A clamp on our profile machining centre pushes the work with a 50 mm air cylinder. I need the upright plate that holds this cylinder, 160 of them a year.

Heights are from the top of the clamp base. The plate stands on a sole 12 thick and 160 wide, and two gussets meet its cylinder side at 70 either side of the middle. The cylinder's nose is 38 in diameter and 14 long and goes into the plate. Four M6 screws on a 48 mm square round it go into the cylinder's head from the other side.

The axis is normally at 110. For low profiles the customer must be able to move the cylinder down to an axis between 55 and 65. The machine's head passes over at 163, so stay below 155. The thrust is 990 N and pulls the cylinder away from the plate. Chips and coolant mist are normal.

Two cylinder heights could mean eight screw holes. I set the lower axis exactly one screw square below the upper one, at 110 − 48 = 62, so the two seats share their middle row and six holes of 6.6 are enough. The nose holes are 39, which leaves a 9 mm web between them.

The plate is S235, 15 thick, so the 14 mm nose ends inside it. It is 160 wide like the sole and reaches from 12 to 150, 16 above the top screws.

Without counting the gussets, the thrust bends the plate at the sole with 990 x 98 = 97,000 N mm, or 16 MPa on 160 x 15. Each cylinder screw pulls about 250 N.

A laser cuts outline and nose holes in one pass, and the screw holes are drilled in a jig. The clearance of nose and screws absorbs what welding moves.

The model, in build123d:

```python
"""Bracket plate, drawn lying flat: y is the height above the clamp base, and the cylinder's side is z = 15."""

from build123d import *

UP = (0, 0, 1)
RIGHT = (1, 0, 0)
BACK = (0, 1, 0)
BASE = (160, 30)
CLAMP_H = 150
CLAMP_AXIS = 110
SOLE_T = 12
UPRIGHT_T = 15
CYLINDERS = {"Clamp": (50, 20, 62, 48, 225, (16, 1.5, 32), 44), "Lift": (40, 16, 50, 37, 150, (12, 1.25, 28), 112)}
CAP_BOSS = {"Clamp": 38, "Lift": 32}
CLEAR = {3: 3.4, 4: 4.5, 5: 5.5, 6: 6.6, 8: 9, 10: 11, 12: 13.5}
HANGING = (Align.CENTER, Align.CENTER, Align.MAX)


def pm(size, middle=0):
    return (middle - size, middle + size)


def grid(xs, ys, zs):
    """All points of a pattern; each coordinate is one size or several."""
    xs, ys, zs = (v if hasattr(v, "__iter__") else (v,) for v in (xs, ys, zs))
    return [(x, y, z) for x in xs for y in ys for z in zs]


def spot(point, normal=UP, x=None):
    """A place whose z axis is the normal."""
    return Plane(point, x_dir=x or (BACK if abs(normal[0]) > 0.5 else RIGHT), z_dir=normal).location


def holes(points, normal, d, depth, counterbore=None, lead_in=0):
    """Holes into the face that looks along the normal."""
    with Locations(*[spot(p, normal) for p in points]):
        Cylinder(d / 2, depth, align=HANGING, mode=Mode.SUBTRACT)
        if counterbore:
            Cylinder(counterbore[0] / 2, counterbore[1], align=HANGING, mode=Mode.SUBTRACT)
        if lead_in:
            Cone(d / 2, d / 2 + lead_in, lead_in, align=HANGING, mode=Mode.SUBTRACT)


def outline(points, radius=0, plane=Plane.XY):
    with BuildSketch(plane) as sketch:
        Polygon(*points, align=None)
        if radius:
            fillet(sketch.vertices(), radius)
    return sketch.sketch


def oblong(xs, ys, radius=0, z=0):
    return outline([(xs[0], ys[0]), (xs[1], ys[0]), (xs[1], ys[1]), (xs[0], ys[1])], radius, Plane.XY.offset(z))


square = CYLINDERS["Clamp"][3]
with BuildPart() as part:
    extrude(oblong(pm(BASE[0] / 2), (SOLE_T, CLAMP_H), 2), UPRIGHT_T)
    holes(grid(0, (CLAMP_AXIS, CLAMP_AXIS - square), UPRIGHT_T), UP, CAP_BOSS["Clamp"] + 1, UPRIGHT_T)  # SC50 nose
    holes(grid(pm(square / 2), [CLAMP_AXIS + (0.5 - k) * square for k in range(3)], UPRIGHT_T), UP, CLEAR[6], UPRIGHT_T)

result = part.part
```
